The underside of a controller closes with a removable cover that also holds its three cable connectors. It fits over two walls, 85 mm apart outside and 221 mm long. Take the middle of the walls' length as datum, x right and y to the rear, seen from above. M3 threads in the walls lie at y = ±75.5, 7.8 mm above the cover's outer face. A 9-way D socket at (8.5, 43) needs a 20.6 × 11.4 mm D opening, long side fore and aft, and two 3.1 mm holes 25 mm apart. Snap-in housings need 14.3 × 20 mm at (-20.5, 43) and 15.6 × 23.2 mm at (-20.5, 81.2), finished. The mounting plate begins at y = 109. The rear connector brings in 115 V mains, so the cover needs an M4 stud inside at (-6, 4.5) for an earth wire to the case. Any connector may be pushed upwards with 100 N. Paint adds 0.07 mm a face; 150 a year.

A channel of 1.5 mm aluminium 5052, laser cut and folded, does this without a press tool. It is 89 mm wide outside and 86 inside, so it has 1.0 mm of play over the walls. Four painted faces take 0.28 of that, and the rest is for the bends.

The flanges are 13 mm high, which leaves 3.3 mm of metal above the 3.8 mm screw holes. The cover is 219 mm long: flush with the walls in front and 0.5 mm short of the mounting plate behind.

The earth stud is a bought M4 × 12 weld stud, which the program leaves out. It is welded on before painting and its thread is masked, as paint between cover and walls can't be trusted to let a fault current through.

The snap-in openings and the two small round holes are cut 0.1 mm larger on each edge for the paint. About 16 mm of sheet remains between one connector's openings and the next. A 100 N push on the rear connector is estimated at 104 MPa, against 193 at yield; that load is to be tested.

CAD program (OpenSCAD, mm):

```openscad
// Bottom cover.

$fn = 96;

WIDTH = 89;
DEPTH = 221;
SHEET = 1.5;
BEND_R = 1.5;
CORNER_R = 1.5;
COVER_L = 219;
COVER_FLANGE = 13;
COAT = 0.1;
SCREW_SPAN = 151;
SCREW_DROP = 7.8;
M3_CLEAR = 3.6;
D_SOCKET = [8.5, 43];
LOADER_SOCKET = [-20.5, 43];
SUPPLY_PLUG = [-20.5, 81.2];
JACK_SPAN = 25;
JACK_HOLE = 3.1;
D_CUTOUT = [20.6, 11.4, 3];
LOADER_CUTOUT = [14.3, 20];
SUPPLY_CUTOUT = [15.6, 23.2];
eps = 0.01;

module rectangle_rounded(width, height, radius) {
    offset(r = radius)
        square([width - 2 * radius, height - 2 * radius], center = true);
}

// Sheet on z = 0 with a flange folded up at each side.
module channel(width, length, flange) {
    intersection() {
        // the bent section, closed above the flanges
        rotate([90, 0, 0])
            linear_extrude(length + 2, center = true)
                translate([0, flange])
                    difference() {
                        rectangle_rounded(width, 2 * flange, BEND_R + SHEET);
                        rectangle_rounded(width - 2 * SHEET, 2 * (flange - SHEET), BEND_R);
                    }
        // the side view, with the flanges' corners rounded
        rotate([90, 0, 90])
            linear_extrude(width + 2, center = true)
                hull() {
                    translate([-length / 2, -1])
                        square([length, 1]);
                    for (side = [-1, 1])
                        translate([side * (length / 2 - CORNER_R), flange - CORNER_R])
                            circle(CORNER_R);
                }
    }
}

module make_top_cover() {
    difference() {
        translate([0, (COVER_L - DEPTH) / 2, 0])
            channel(WIDTH, COVER_L, COVER_FLANGE);
        for (side = [-1, 1])
            translate([0, side * SCREW_SPAN / 2, SCREW_DROP])
                rotate([0, 90, 0])
                    cylinder(h = 2 * WIDTH, r = M3_CLEAR / 2 + COAT, center = true);
    }
}

// The 10 degree D of IEC 60807-3, its long side toward -x.
module d_outline(length, width, radius) {
    short = length - 2 * width / tan(80);
    offset(r = radius)
        offset(delta = -radius)
            polygon([
                [-width / 2, -length / 2],
                [width / 2, -short / 2],
                [width / 2, short / 2],
                [-width / 2, length / 2]
            ]);
}

difference() {
    make_top_cover();
    translate([0, 0, -eps])
        linear_extrude(SHEET + 2 * eps) {
            translate(D_SOCKET) {
                d_outline(D_CUTOUT[0], D_CUTOUT[1], D_CUTOUT[2]);
                for (side = [-1, 1])
                    translate([0, side * JACK_SPAN / 2])
                        circle(JACK_HOLE / 2 + COAT);
            }
            for (cutout = [[LOADER_SOCKET, LOADER_CUTOUT], [SUPPLY_PLUG, SUPPLY_CUTOUT]])
                translate(cutout[0])
                    square([cutout[1][0] + 2 * COAT, cutout[1][1] + 2 * COAT], center = true);
        }
}
```
